Fourteen cables of 3.6 to 10 mm pass up the middle of a robot's swing joint. We need the fixed tube that keeps them away from the gears and grease round it.

Measure from the underside of the base's deck, upward. The deck is 16 mm thick, with a 64 mm bore and four M5 threads on 79 mm in its underside; an O-ring lies in a chamfer at the bore's lower edge. The tube goes in from below. Higher up, a gear with a 64 mm bore spins round it at up to 670 rpm. A 60 x 80 x 8 lip seal in the turret sits round it between 127 and 135 mm, with its lip at about 129, and turns 155 degrees each way. A rubber cable insert starts at 140 mm and turns with the turret. A plastic bush with a 47 mm bore is pressed 14 mm into the tube's lower mouth, and rounds it for the cables. There is no load beyond the cables' drag. Make 300 a year.

The seal fixes the outside at 60 mm, which leaves 2 mm all round inside the spinning gear. A 4 mm wall gives a 52 mm bore, and the fourteen cables fill about a fifth of it, and a quarter of the bush's 47 mm.

The lip would wear a groove in soft steel. So the tube is C45, turned from hollow bar, hardened where the seal runs, and ground there and on the pilot. Then it is blackened.

It ends at 138 mm, 2 mm short of the turning insert. Because it is pushed up through the seal, its last 5.5 mm taper to 56 mm, so that the edge can't cut the lip. The taper starts 3 mm above the place where the lip runs.

At the bottom a 64 mm pilot, 14 mm long with 0.03 mm of play, centres the tube for the seal. The 92 x 6 mm flange closes the O-ring's corner and takes the four M5 screws.

The model, in build123d:

```python
"""Cable tube."""

import math
from typing import NamedTuple
from build123d import *

class Holes(NamedTuple):
    """Holes made from the side `way`, from a face at `at`. kind: drill, ream, tap, or sink (flat bottom). over: metal above that face.
    swing: the angle and the centre about which they are turned in plan."""
    way: str
    at: float
    spots: list
    d: float
    depth: float
    kind: str = "drill"
    through: bool = False
    over: float = 0
    fine: float = 0
    swing: tuple = (0, (0, 0))

    @property
    def pitch(self):
        return self.fine or SCREW_SIZES[self.d].pitch

    @property
    def drilled(self):
        return self.depth + (3 * self.pitch if self.kind == "tap" and not self.through else 0)

    @property
    def places(self):
        angle, centre = self.swing
        return [Pos(centre) * Rot(0, 0, angle) * facing(self.way, self.at, spot).location for spot in self.spots]


class Seat(NamedTuple):
    """A round bore or face, cut from the side `way` between the levels top and floor. lead: chamfer at its mouth. island: what stays in its middle."""
    way: str
    spot: tuple
    d: float
    top: float
    floor: float
    lead: float = 0
    island: float = 0


class Flat(NamedTuple):
    """A face or pocket with an outline of (a, b, radius) corners, cut from the side `way` between the levels top and floor."""
    way: str
    corners: list
    top: float
    floor: float


class Turned(NamedTuple):
    """A turned piece about z: its outside, its bore and its circlip grooves as (diameter, from, to) steps. A bore of 0 is solid.
    A step may end with the diameter and the length of a long lead-in at its top."""
    outside: list
    inside: list
    grooves: tuple = ()


class Screw(NamedTuple):
    pitch: float
    head: float
    key: float
    hole: float
    sink: float


def polar(radius, angle, centre=(0, 0)):
    return centre[0] + radius * math.cos(math.radians(angle)), centre[1] + radius * math.sin(math.radians(angle))


def circle_of(pcd, count, start=0, centre=(0, 0)):
    return [polar(pcd / 2, start + 360 * k / count, centre) for k in range(count)]


CENTRE = (0, 0)
PLAY = 0.03  # taken off a spigot that slides into its bore
EDGE = 0.5  # chamfer of turned edges
SCREW_SIZES = {3: Screw(0.5, 5.5, 2.5, 3.4, 6.5), 4: Screw(0.7, 7, 3, 4.5, 8), 5: Screw(0.8, 8.5, 4, 5.5, 10), 6: Screw(1, 10, 5, 6.6, 11),
               8: Screw(1.25, 13, 6, 9, 15), 10: Screw(1.5, 16, 8, 11, 18), 12: Screw(1.75, 18, 10, 13.5, 20)}  # ISO 4762, ISO 273
DECK_UNDER = 108
TUBE_OD, TUBE_ID, TUBE_PILOT, TUBE_FLANGE, TUBE_TOP, TUBE_LEAD = 60, 52, 64, (92, 6), 246, (56, 5.5)  # the lead-in for the seal is that of DIN 3760
BASE_TUBE_TAPS = Holes("-Z", DECK_UNDER, circle_of(79, 4, 45), 5, 9, "tap")
CABLE_TUBE = Turned([(TUBE_FLANGE[0], -TUBE_FLANGE[1], 0), (TUBE_PILOT - PLAY, 0, 14), (TUBE_OD, 14, TUBE_TOP - DECK_UNDER, *TUBE_LEAD)], [(TUBE_ID, -TUBE_FLANGE[1], TUBE_TOP - DECK_UNDER)])
TUBE_HOLES = Holes("-Z", -TUBE_FLANGE[1], BASE_TUBE_TAPS.spots, 5.5, TUBE_FLANGE[1], through=True)
WAYS = {sign + name: Vector(*way) * (1 if sign == "+" else -1) for name, way in (("X", (1, 0, 0)), ("Y", (0, 1, 0)), ("Z", (0, 0, 1))) for sign in "+-"}


def across(axis, at):
    """The plane square to an axis, whose sketch coordinates are the two others: (y, z), (x, z) or (x, y)."""
    return {"X": Plane.YZ.offset(at), "Y": Plane.XZ.offset(-at), "Z": Plane.XY.offset(at)}[axis[-1]]


def facing(way, at, spot=CENTRE):
    """The plane at a spot that looks along `way`."""
    plane = across(way, at)
    return Plane(plane.from_local_coords(tuple(spot)), plane.x_dir, WAYS[way])


def inset_corners(corners, inset):
    """Corners, given anticlockwise, with every edge moved in by inset (one number, or one for the edge after each corner)."""
    insets = inset if isinstance(inset, list) else [inset] * len(corners)
    points = [Vector(a, b) for a, b, _ in corners]
    ways = [(q - p).normalized() for p, q in zip(points, points[1:] + points[:1])]
    moved = []
    for k, (_, _, radius) in enumerate(corners):
        turn = ways[k - 1].cross(ways[k]).Z
        point = points[k] + (ways[k] * insets[k - 1] - ways[k - 1] * insets[k]) / turn
        moved.append((point.X, point.Y, radius and max(radius - math.copysign(1, turn) * (insets[k - 1] + insets[k]) / 2, 1)))
    return moved


def contour(corners, inset=0):
    """A polygon with rounded corners."""
    corners = inset_corners(corners, inset) if inset else corners
    points, bends, edges = [Vector(a, b) for a, b, _ in corners], [], []
    for k, (point, (_, _, radius)) in enumerate(zip(points, corners)):
        back, on = (points[k - 1] - point).normalized(), (points[(k + 1) % len(points)] - point).normalized()
        half = math.radians(back.get_angle(on)) / 2
        leg = radius / math.tan(half)
        bends.append((point + back * leg, radius and point + (back + on).normalized() * (radius / math.sin(half) - radius), point + on * leg))
    for (start, middle, end), following, (_, _, radius) in zip(bends, bends[1:] + bends[:1], corners):
        if radius:
            edges.append(Edge.make_three_point_arc(start, middle, end))
        if (end - following[0]).length > 1e-6:
            edges.append(Edge.make_line(end, following[0]))
    return Face(Wire(edges))


def prism(axis, corners, start, end, mode=Mode.ADD, shape=contour):
    return extrude(across(axis, start) * shape(corners), end - start, dir=WAYS["+" + axis[-1]], mode=mode)


def turned(profile, plane=Plane.XY, mode=Mode.ADD):
    """Revolves (radius, height) or (radius, height, fillet) points about the plane's normal."""
    section = Plane.XZ * contour([(*point, 0)[:3] for point in profile])
    return revolve(plane * section, Axis(plane.origin, plane.z_dir), mode=mode)


def cut(*features):
    """Machines Holes, Seats and Flats into the part that is being built."""
    for feature in features:
        if isinstance(feature, Flat):
            prism(feature.way, feature.corners, feature.floor, feature.top + (1 if feature.way[0] == "+" else -1), Mode.SUBTRACT)
        elif isinstance(feature, Seat):
            r, depth, lead = feature.d / 2, abs(feature.top - feature.floor), feature.lead
            mouth = [(r, -lead), (r + lead, 0), (r + lead, 0.5)] if lead else [(r, 0.5)]
            turned([(feature.island / 2, -depth), (r, -depth), *mouth, (feature.island / 2, 0.5)], facing(feature.way, feature.top, feature.spot), Mode.SUBTRACT)
        else:
            r, core = feature.d / 2, (feature.d - feature.pitch) / 2 if feature.drilled > feature.depth else 0
            floor = [(0, -feature.drilled), (core, -feature.drilled), (core, -feature.depth)] if core else [(0, -feature.depth)]
            tool = turned([*floor, (r, -feature.depth), (r, feature.over + 0.5), (0, feature.over + 0.5)], mode=Mode.PRIVATE)
            add([place * tool for place in feature.places], mode=Mode.SUBTRACT)


def stepped(steps, side=1):
    """Turning points (radius, z) of an outside, or with side -1 of a bore; every corner that stands out is chamfered."""
    points, sizes = [], [step[0] for step in steps]
    for (d, start, end, *lead), before, after in zip(steps, [None] + sizes, sizes[1:] + [None]):
        for z, way, beside in ((start, 1, before), (end, -1, after)):
            rise = 3 if beside is None else side * (d - beside)
            edge = min(EDGE, rise / 6, (end - start) / 4) if d else 0
            points += ([(d / 2 - side * edge, z), (d / 2, z + way * edge)] if edge > 0 else [(d / 2, z)])[::way]
        if lead:
            points[-2:] = [(d / 2, end - lead[1]), (lead[0] / 2, end)]
    return list(dict.fromkeys(points))


def lathe_part(piece):
    turned(stepped(piece.outside) + stepped(piece.inside, -1)[::-1])
    for d, start, end in piece.grooves:
        turned([(d / 2, start), (d, start), (d, end), (d / 2, end)], mode=Mode.SUBTRACT)


with BuildPart() as tube:
    lathe_part(CABLE_TUBE)
    cut(TUBE_HOLES)

result = tube.part
```
